Inside a drone's hub, the inner end of each 31.75 mm arm tube lies in a half-round cradle, and this piece holds it down. Taking the tube's axis as datum, the cradle's flat top is 0.3 mm below it, 46 mm wide and 10 mm long, with M3 threads 19.5 mm to each side. The hub's ceiling is 21 mm above the axis. Flight thrust presses the tube into the cradle; on the ground the drooping arm lifts it with about 140 N, and a hard landing may bring five times that. The hub is closed and dry. Six go into each aircraft, 1800 a year.

The clamp must hold 700 N of lift and grip the tube without rocking. It is milled from 6061-T6 as a constant section 10 mm long, matching the cradle.

Its bore is the tube's own 31.75 mm, but its faces stop 0.3 mm above the axis. With the cradle's 0.3 mm that leaves a 0.6 mm gap, so the screws squeeze the tube before the faces can meet. The crown is 38 mm across: 3.1 mm of metal over the tube, and 2 mm clear of the ceiling.

The two ears end 12 mm above the axis, which keeps the screw heads well under the ceiling. Each takes an M3 screw in a 3.4 mm hole and carries 350 N at worst. A 3.3 mm radius joins crown to ear, wide enough for a cutter, and ends just short of a button head's rim.

The model, in OpenSCAD:

```openscad
// Upper clamp.

$fn = 192;

INCH = 25.4;
CLEAR_3 = 3.4;  // clearance hole
CUTTER_R = 3.3;
ARM_D = 1.25 * INCH;
BLOCK_W = 46;
CLAMP_L = 10;
CLAMP_SCREW_Y = 19.5;
CLAMP_GAP = 0.6;
CLAMP_TOP = 19;
CLAMP_EAR = 12;
BOTH = [-1, 1];

// The section of one half of a split clamp, which stands short of the tube's middle so that its screws squeeze.
module half_clamp(bore, crown, width, ear) {
    intersection() {
        difference() {
            // The corners where the ears meet the crown are rounded.
            offset(r = -CUTTER_R) offset(delta = CUTTER_R) {
                circle(d = crown);
                square([width, 2 * ear], center = true);
            }
            circle(d = bore);
        }
        translate([-width / 2, CLAMP_GAP / 2])
            square([width, crown]);
    }
}

difference() {
    rotate([90, 0, 90])
        linear_extrude(CLAMP_L, center = true)
            half_clamp(ARM_D, 2 * CLAMP_TOP, BLOCK_W, CLAMP_EAR);
    for (s = BOTH)
        translate([0, s * CLAMP_SCREW_Y, 0])
            cylinder(d = CLEAR_3, h = CLAMP_TOP);
}
```
